A robot arm stands on a welded four-legged frame. This part joins the two and gives the arm a flat seat, although the frame warps in welding. Positions are from the centre, in mm.

- Arm above: four pads, each between 145 and 248 in x and y, which must rest in one plane. Four M20 bolts come down at (±205, ±205). Two 12 mm pins locate it at (165, 228) and (-165, -228).
- Frame below: four leg heads, 100 square, centred at (±280, ±280). Each has two M12 threads, 24 either side of its centre in x. Shims on the heads take up their difference in height.
- Load: about 260 kg of arm, a tilting moment of up to 5.1 kN m and a twist of up to 2.2 kN m.
- Indoors, damp.
- 300 a year.

The arm needs one true plane on a frame that has none. So this is a loose plate, machined before it meets the frame and screwed on; no weld can pull it.

It is 25.4 mm S235, plasma cut to 660 square, the legs' outside. Only two lanes are faced, to 24 mm, from 138 to 258 either side of the middle. They hold all four pads, and the rest stays as rolled.

Over a corner, the tilt pulls 5,100 / (1.41 x 0.41) = 8.8 kN on one M20 bolt. The holes are tapped through the 24 mm, so no nuts are needed underneath. The pins' holes are reamed 12 deep in the same jig.

Eight 13.5 mm holes, countersunk to 27, take M12 screws into the legs with their heads flush. They lie outside the faced lanes. A countersunk head has no side play, and welding shifts the legs by a millimetre or two. A 13.5 hole leaves an M12 screw only 0.75 mm to any side, so in threads made before welding some screws wouldn't start, and others would sit cocked and proud. The frame's designer is therefore asked to have all eight M12 threads drilled and tapped after welding, through a jig with this plate's hole pattern: at x = ±256 and ±304, y = ±280. A 240 mm hole in the middle, which no pad or leg touches, saves 9 kg.

Bare S235 rusts in the damp, so the plate is painted after machining. The pads' and shims' places, the threads, the countersinks and the pins' holes are masked, and oiled until assembly.

The part in build123d (millimetres):

```python
"""Pedestal top."""

from collections import namedtuple
from build123d import *

Holes = namedtuple("Holes", "kind plane points d depth through", defaults=[False])


def corners_of(length, width, about=(0, 0)):
    return [(about[0] + a * length / 2, about[1] + b * width / 2) for a, b in ((1, 1), (-1, 1), (-1, -1), (1, -1))]


def shifted(points, by):
    return [(x + by[0], y + by[1]) for x, y in points]


def facing(way, at):
    """A plane that looks along "+Z", "-Y" and so on. Points on it are given by the two other coordinates, in the order x, y, z."""
    normal = Vector(*[float(axis == way[1]) for axis in "XYZ"])
    return Plane(normal * at, x_dir=(0, 1, 0) if way[1] == "X" else (1, 0, 0), z_dir=normal * (1 if way[0] == "+" else -1))


def mouths(holes, lift=0):
    """The place of each hole's mouth, z out of the metal."""
    hand = 1 if sum(holes.plane.y_dir) > 0 else -1
    return [holes.plane.location * Pos(a, b * hand, lift) for a, b in holes.points]


CENTRE = [(0, 0)]
PITCH = {3: 0.5, 4: 0.7, 5: 0.8, 6: 1, 8: 1.25, 10: 1.5, 12: 1.75, 20: 2.5}
LEAD = 0.5  # lead-in chamfer of seats and shaft ends
PEDESTAL_W = 660
LEG_W = 100
TUBE_R = 8
TOP_T = 25.4
TOP_HOLE_D = 240
SEAT_T, SEAT_LANE = 24, (138, 258)  # two lanes under the base's pads are faced
LEG_CAP_T = 12.7
LEG_AT = (PEDESTAL_W - LEG_W) / 2
LEG_CAP_TAPS = Holes("tap", facing("+Z", LEG_CAP_T), [(-24, 0), (24, 0)], 12, LEG_CAP_T, True)
# The legs' threads are drilled and tapped after welding, through a jig with this pattern
TOP_BOLTS = Holes("drill", facing("+Z", TOP_T), [bolt for at in corners_of(2 * LEG_AT, 2 * LEG_AT) for bolt in shifted(LEG_CAP_TAPS.points, at)], 13.5, TOP_T, True)
TOP_SINKS = TOP_BOLTS._replace(kind="sink", d=27, depth=13.5, through=False)
FOOT_TOP = 34
BASE_BOLTS = Holes("drill", facing("+Z", FOOT_TOP - 2), corners_of(410, 410), 22, FOOT_TOP - 2, True)
BASE_DOWELS = Holes("ream", facing("-Z", 0), [(165, 228), (-165, -228)], 12, 16)
TOP_TAPS = Holes("tap", facing("+Z", SEAT_T), BASE_BOLTS.points, 20, SEAT_T, True)
TOP_DOWELS = Holes("pin", facing("+Z", SEAT_T), BASE_DOWELS.points, BASE_DOWELS.d, 12)


def disc(d, *points):
    with BuildSketch() as sketch:
        with Locations(*(points or CENTRE)):
            Circle(d / 2)
    return sketch.sketch


def oblong(length, width, radius, *points):
    with BuildSketch() as sketch:
        with Locations(*(points or CENTRE)):
            RectangleRounded(length, width, radius)
    return sketch.sketch


def chamfered(section):
    """A turned section as (radius, z), with its chamfers worked out."""
    corners, points = [Vector(c[0] / 2, c[1]) for c in section], []
    for k, corner in enumerate(corners):
        sides = (corners[k - 1], corners[(k + 1) % len(corners)])
        points += [corner + (side - corner).normalized() * section[k][2] for side in sides] if len(section[k]) > 2 else [corner]
    return [(p.X, p.Y) for p in points]


def turned(section, *holes):
    with BuildPart() as part:
        with BuildSketch(Plane.XZ):
            Polygon(*chamfered(section), align=None)
        revolve(axis=Axis.Z)
        cut(*holes)
    return part.part


def hole_section(h):
    point = lambda d, z: [(0, z - 0.18 * d), (d, z)]
    if h.kind == "sink":
        return [(0, -h.depth), (h.d, 0), (0, 0)]
    if h.kind == "bore":
        return [(0, -h.depth), (h.d, -h.depth), (h.d, -LEAD), (h.d + 2 * LEAD, 0), (0, 0)]
    if h.through or h.kind in ("seat", "recess"):
        floor = [(0, -h.depth)]
    elif h.kind in ("drill", "pin"):
        floor = point(h.d, -h.depth)[:1]
    else:
        core, beyond = pilot_of(h)
        floor = point(core, -h.depth - beyond) + [(core, -h.depth)]
    return floor + [(h.d, -h.depth), (h.d, 0), (0, 0)]


def pilot_of(h):
    """The drill that goes before a tap or a reamer, and how much deeper it goes."""
    return (round(h.d - PITCH[h.d] + 0.01, 1), 2 * PITCH[h.d]) if h.kind == "tap" else (h.d - 0.3, 1)


def cut(*sets):
    tools = [mouth * tool for holes in sets for tool in [turned(hole_section(holes))] for mouth in mouths(holes)]
    if tools:
        add(tools, mode=Mode.SUBTRACT)


def plate(blank, thickness, openings=(), holes=()):
    with BuildPart() as part:
        with BuildSketch():
            add(blank)
            for opening in openings:
                add(opening, mode=Mode.SUBTRACT)
        extrude(amount=thickness)
        cut(*holes)
    return part.part


# Painted after machining, with the pads' and shims' places, threads, countersinks and pins' holes masked
with BuildPart() as part:
    add(plate(oblong(PEDESTAL_W, PEDESTAL_W, TUBE_R), TOP_T, [disc(TOP_HOLE_D)]))
    with BuildSketch(Plane.XY.offset(SEAT_T)), GridLocations(0, sum(SEAT_LANE), 1, 2):
        Rectangle(PEDESTAL_W, SEAT_LANE[1] - SEAT_LANE[0])
    extrude(amount=TOP_T, mode=Mode.SUBTRACT)
    cut(TOP_TAPS, TOP_DOWELS, TOP_BOLTS, TOP_SINKS)

result = part.part
```
